This shaft takes the drive from a bevel gear and hands it to three planets. Measure from the bevel's apex, plus towards the planets.

- Planets: 27 straight teeth, module 1.25, 20°, on a 28.8 mm radius, spanning 92 to 114. We need 18 teeth here. The carrier's bore around them is 28 mm and ends at 116.
- Bearing cone, bore 30, from 45 to 62, pushed on from the planet end.
- Bevel, bore 20, from 26 to 45, with a 6 x 6 x 16 key centred at 35.5.
- Spacer, bore 19.5, from −10 to 26.
- Shim pack, bore 17, from −10.5 to −10, made up at assembly.
- Tail cone, bore 17, from −10.5 to −22.5, which must slide for setting.

The stack is clamped from the tail end. Torque is 46 Nm, 92 in a stop, at 3,000 rpm, reversing. Flanks cannot be finished after hardening. 400 a year.

Making the sun and its shaft one piece avoids a joint inside a 28 mm bore. It is 31CrMoV9: turned, hobbed, tumbled and nitrided, which needs no quench, then ground on the seats. Both ends have a 60° centre to run it on, 10 mm wide at the tail and 8 mm at the planets, well inside the 20.8 mm root circle. A plain planet end would leave the 137 mm shaft with one centre, and hobbing and grinding need two.

Eighteen standard teeth would mesh at 28.125 mm. A profile shift of 0.585 modules suits the 28.8 mm orbit and eases the flanks. The tips come to 26.5 mm, so the 30 mm cone still passes over them. Teeth run 1 mm past the planets at each end. Behind them a 19 mm neck lies below the roots and lets the hob run out.

The cone and bevel seats are 0.02 mm tight. The tail seat is 16.99 mm, so its cone slides. A 19.4 mm waist passes through the spacer. The shaft stops 0.5 mm inside the tail cone's end, so an M8 end screw clamps the stack and not the shaft.

The keyway leaves 16.5 mm: 16 x 92,000 / (π x 16.5³) = 104 MPa in a stop.

The part in build123d (millimetres):

```python
"""Sun shaft, along z with the planets' end up. The bevel's apex is at z = -140, so a place in the brief is z + 140."""

from math import acos, cos, pi, radians, sin, tan
from build123d import *

PRESS = 0.02
SLIDE = 0.01
EDGE = 0.5
THREADS = {4: (0.7, 3.3, 4.5, 7), 6: (1, 5, 6.6, 10), 8: (1.25, 6.8, 9, 13), 12: (1.75, 10.2, 13.5, 18), 14: (1.5, 12.5, 15.5, 21)}
TAP_LEAD = 3  # pitches of drilled hole under a thread
SUN_BEARING, TAIL_BEARING = (30, 55, 17, 17, 13), (17, 40, 13.25, 12, 11)  # 32006 X and 30203
SHIM = 0.5  # every shim is a pack that is made up at assembly, drawn as one
APEX = -140
MODULE = 1.25
SUN_TEETH = 18
PLANET_TEETH = 27
ORBIT = 28.8  # wider than standard: the profiles of sun and ring are shifted outward to suit, which eases the sun's flanks
PRESSURE_ANGLE = radians(20)
BACKLASH = 0.05
PLANET_W = 22
GEARS_AT = -37
TEETH_BACK, TEETH_FRONT = GEARS_AT - PLANET_W / 2 - 1, GEARS_AT + PLANET_W / 2 + 1
BEVEL_FRONT = 26
BEVEL_BACK = 45
BEVEL_BORE = 20
BEVEL_KEY = (6, 6, 16, 3.5)
BEVEL_KEY_AT = 35.5
END_SCREW = (8, 20)
NOSE = BEVEL_FRONT + 0.5
SUN_BEARING_AT = APEX + BEVEL_BACK
SUN_CUP_AT = SUN_BEARING_AT + SUN_BEARING[2]
SUN_NECK_D, SUN_WAIST_D, TAIL_SINK, SPACER = 19, 19.4, 10, (19.5, 26, 36)
SUN_CENTRE = (4, 8, 8)  # 60 degree centre in the planets' end: drill, width, depth
SPACER_AT = APEX + BEVEL_FRONT - SPACER[2]
TAIL_BEARING_AT = SPACER_AT - SHIM
TAIL_END = TAIL_BEARING_AT - TAIL_BEARING[3]
M8_DEPTH = 19


def outside(start, *steps):
    """The contour of a stepped outside, downward from z = start; each step is (diameter, the z where it ends, its lead-in if any)."""
    return stepped(start, steps, 1)


def stepped(start, steps, side):
    """Points as (diameter, z), with a chamfer on the ends and on each standing corner that has room for one."""
    points = []
    for k, (d, end, *lead) in enumerate(steps):
        room = lambda n: EDGE * (n in (-1, len(steps)) or side * (d - steps[n][0]) > 3 and start - end > 2)
        (wide, long), foot = lead[0] if lead else [room(k - 1)] * 2, room(k + 1)
        points += [(d - 2 * side * wide, start)] * bool(wide) + [(d, start - long), (d, end + foot)] + [(d - 2 * side * foot, end)] * bool(foot)
        start = end
    return points


def inv(angle):
    return tan(angle) - angle


WORKING_ANGLE = acos(MODULE * (SUN_TEETH + PLANET_TEETH) / 2 * cos(PRESSURE_ANGLE) / ORBIT)
SHIFT = (SUN_TEETH + PLANET_TEETH) * (inv(WORKING_ANGLE) - inv(PRESSURE_ANGLE)) / (2 * tan(PRESSURE_ANGLE))


def tip_d(teeth, shift=0):
    return MODULE * (teeth + 2 + 2 * shift)


SUN_OUT = outside(TEETH_FRONT, (tip_d(SUN_TEETH, SHIFT), TEETH_BACK), (SUN_NECK_D, SUN_CUP_AT + EDGE), (SUN_BEARING[0] + PRESS, SUN_BEARING_AT),
                  (BEVEL_BORE + PRESS, APEX + NOSE), (SUN_WAIST_D, SPACER_AT + 1), (TAIL_BEARING[0] - SLIDE, TAIL_END + 0.5))
DOWN = (Align.CENTER, Align.CENTER, Align.MAX)


def polar(r, angle):
    return r * cos(angle), r * sin(angle)


def turned(out, bore=None):
    bore = bore or [(0, out[0][1]), (0, out[-1][1])]
    with BuildSketch(Plane.XZ) as half:
        Polygon(*[(d / 2, z) for d, z in bore + out[::-1]], align=None)
    revolve(half.sketch, Axis.Z)


def tapped(size, depth):
    pitch, drill = THREADS[size][:2]
    for d, deep in ((size, depth), (drill, depth + TAP_LEAD * pitch)):
        bored(d, deep)


def bored(d, depth):
    Cylinder(d / 2, depth, align=DOWN, mode=Mode.SUBTRACT)


def key_seat(key, shaft_d, at):
    return Plane((shaft_d / 2 - key[3], 0, at), x_dir=(0, 0, 1), z_dir=(1, 0, 0))


def keyway(key, shaft_d, at):
    add(key_seat(key, shaft_d, at) * make_key((key[0] - PRESS, *key[1:])), mode=Mode.SUBTRACT)


def flank(teeth, r, thicker, shift):
    """Half the angle that an involute tooth spans at radius r."""
    pitch_r, thickness = MODULE * teeth / 2, MODULE * (pi / 2 + 2 * shift * tan(PRESSURE_ANGLE)) + thicker
    return thickness / (2 * pitch_r) + inv(PRESSURE_ANGLE) - inv(acos(min(1, pitch_r * cos(PRESSURE_ANGLE) / r)))


def tooth_gaps(teeth, start, width, shift=0):
    """Cuts the gaps of a spur gear, with round roots; a tooth stands on +x."""
    base_r, middle = MODULE * teeth / 2 * cos(PRESSURE_ANGLE), MODULE * (teeth / 2 + shift)
    low, high = max(base_r, middle - 0.9 * MODULE), middle + 1.2 * MODULE
    side = [polar(r, pi / teeth - flank(teeth, r, -BACKLASH / 2, shift)) for r in (low + (high - low) * (k / 5) ** 1.5 for k in range(6))]
    foot = polar(middle - MODULE, pi / teeth - flank(teeth, low, -BACKLASH / 2, shift))
    with BuildSketch() as gap:
        with BuildLine():
            Spline(*side)
            Line(foot, side[0])
            mirror(about=Plane.XZ)
            ThreePointArc(foot, (middle - 1.25 * MODULE, 0), (foot[0], -foot[1]))
            Line(side[-1], (side[-1][0], -side[-1][1]))
        make_face()
    with BuildSketch(Plane.XY.offset(start)) as gaps:
        with PolarLocations(0, teeth, 180 / teeth):
            add(gap.sketch)
    extrude(gaps.sketch, width, dir=(0, 0, 1), mode=Mode.SUBTRACT)


def make_key(key):
    with BuildPart() as bar:
        with BuildSketch():
            SlotOverall(key[2], key[0])
        extrude(amount=key[1])
    return bar.part


with BuildPart() as shaft:
    turned(SUN_OUT)
    tooth_gaps(SUN_TEETH, TEETH_BACK, TEETH_FRONT - TEETH_BACK, SHIFT)
    keyway(BEVEL_KEY, BEVEL_BORE, APEX + BEVEL_KEY_AT)
    with Locations(Location((0, 0, SUN_OUT[-1][1]), (180, 0, 0))):
        tapped(END_SCREW[0], M8_DEPTH)
        CounterSinkHole(END_SCREW[0] / 2, TAIL_SINK / 2, M8_DEPTH, 60)
    with Locations((0, 0, TEETH_FRONT)):  # hobbing and grinding need a centre at each end
        CounterSinkHole(SUN_CENTRE[0] / 2, SUN_CENTRE[1] / 2, SUN_CENTRE[2], 60)

result = shaft.part
```
